Please design the crank shaft of a small rotary table, with its worm. Distances run along its axis from the point of mesh.

- Wheel: 36 right-handed teeth, module 1, 20 degrees, profile shift +1, 7 mm wide, 25.75 mm away. One turn moves it one tooth; the load must not drive the crank back.
- Bearing: iron sleeve with a 10 mm bore, from 18 to 56 mm. Its inner end takes thrust.
- Collar: 8 mm bore, 56 to 75 mm, M4 set screw at 71.3.
- Handwheel: 8 mm bore, 75 to 93.5 mm, M4 set screw at 80, on the opposite side.

The shaft goes in from the crank's end through a 19 mm hole before the sleeve. The hole's axis lies 1.5 mm under the shaft's. The hand pushes with 35 N, about 104 mm out, and the worm's thrust is about 80 N. Greased, turned at up to 120 turns a minute. 1,000 a year.

The centre distance leaves a worm of 13.5 mm pitch diameter. With one start its lead angle is atan(1 / 13.5) = 4.2 degrees, low enough to lock itself with greased teeth. The tips are 15.5 mm across and pass the 19 mm hole, on the shaft's own axis with 9.5 - 1.5 - 7.75 = 0.25 mm to spare at the closest point.

Worm and shaft are one piece, turned from quenched and tempered 42CrMo4. The worm is 18 mm long. A 6 mm relief behind it lets the threading tool run out, and the shoulder after that bears on the sleeve at 18 mm.

The journal is 9.96 mm for a running fit and stops 0.5 mm inside the sleeve, so the collar can close on the sleeve's end. From there the shaft is 7.96 mm. The hand's 35 N acts 48 mm beyond the sleeve: 1,680 / 49.5 = 34 MPa. Two opposite flats, from 68 to 84 mm, give both set screws a seat.

CAD program (build123d, mm):

```python
"""Worm shaft."""

from math import cos, dist, pi, radians, sin, tan
from build123d import *

PLAY = 0.04
EDGE = 0.5
CRANK_ANGLE = 17
MODULE = 1
TEETH = 36
PRESSURE = 20
WORM_PD, WORM_HALF = 13.5, 9
LEAD = pi * MODULE
WORM_TIP, WORM_ROOT = WORM_PD / 2 + MODULE, WORM_PD / 2 - 1.25 * MODULE
WORM_ROOT_W = LEAD / 2 - 2.5 * MODULE * tan(radians(PRESSURE))
JOURNAL_D, SHAFT_D, THRUST_AT, FLAT_R, FLAT_FROM, FLAT_TO = 10, 8, 18, 3.2, 68, 84
DIAL_AT = 56
END_PLAY = 0.02  # the collar is pushed home against a feeler before its screw is tightened
COLLAR_L = 19
HUB_AT = DIAL_AT + END_PLAY + COLLAR_L
HUB_L = 10.5
HANDWHEEL_T = 8
TABLE_ANGLE = -6
WORM_RELIEF = 6
ON = (Align.CENTER, Align.CENTER, Align.MIN)


def polar(r, angle):
    return r * cos(radians(angle)), r * sin(radians(angle))


def radial(r, angle, z):
    """The plane that faces outward at that place on a cylinder about z."""
    return Plane((*polar(r, angle), z), x_dir=polar(1, angle + 90), z_dir=polar(1, angle))


WORM_PHASE = LEAD * ((CRANK_ANGLE - TABLE_ANGLE) * TEETH / 360 + 0.5) % LEAD  # a groove takes the nearest tooth


def profile(*corners):
    """A turned outline from corners (r, z) or (r, z, chamfer)."""
    points = []
    for k, (r, z, *size) in enumerate(corners):
        for other in (corners[k - 1], corners[k + 1]) if size else ():
            share = size[0] / dist((r, z), other[:2])
            points.append((r + (other[0] - r) * share, z + (other[1] - z) * share))
        if not size:
            points.append((r, z))
    return points


SHAFT_END = HUB_AT + HUB_L + HANDWHEEL_T - EDGE
WORM_SHAFT = profile((0, -WORM_HALF), (WORM_TIP, -WORM_HALF, 1.5), (WORM_TIP, WORM_HALF), (WORM_ROOT - 0.1, WORM_HALF),
                     (WORM_ROOT - 0.1, WORM_HALF + WORM_RELIEF), (WORM_TIP, WORM_HALF + WORM_RELIEF), (WORM_TIP, THRUST_AT),
                     ((JOURNAL_D - PLAY) / 2, THRUST_AT), ((JOURNAL_D - PLAY) / 2, DIAL_AT - EDGE, 0.3),
                     ((SHAFT_D - PLAY) / 2, DIAL_AT - EDGE), ((SHAFT_D - PLAY) / 2, SHAFT_END, EDGE), (0, SHAFT_END))


def turned(outline, bore=0):
    """The outline revolved about z; a bore goes through and is chamfered at both mouths."""
    low, top = outline[0][1], outline[-1][1]
    if bore:
        outline = outline[1:-1] + [(bore / 2 + 0.4, top), (bore / 2, top - 0.4), (bore / 2, low + 0.4), (bore / 2 + 0.4, low)]
    with BuildPart() as blank:
        with BuildSketch(Plane.XZ):
            Polygon(*outline, align=None)
        revolve(axis=Axis.Z)
    return blank.part


mouth = WORM_ROOT_W / 2 + (WORM_TIP + 0.2 - WORM_ROOT) * tan(radians(PRESSURE))
with BuildPart() as groove:
    with BuildLine():
        Helix(LEAD, LEAD, WORM_PD / 2)
    with BuildSketch(Plane.XZ):
        Polygon((WORM_ROOT, -WORM_ROOT_W / 2), (WORM_TIP + 0.2, -mouth), (WORM_TIP + 0.2, mouth), (WORM_ROOT, WORM_ROOT_W / 2), align=None)
    sweep(is_frenet=True)
with BuildPart() as shaft:
    add(turned(WORM_SHAFT))
    for k in range(-4, 3):
        add(Pos(Z=WORM_PHASE + k * LEAD) * groove.part, mode=Mode.SUBTRACT)
    with Locations(*[radial(FLAT_R, a, (FLAT_FROM + FLAT_TO) / 2) for a in (90, -90)]):  # flats for the set screws
        Box(SHAFT_D, FLAT_TO - FLAT_FROM, SHAFT_D, align=ON, mode=Mode.SUBTRACT)

result = shaft.part
```
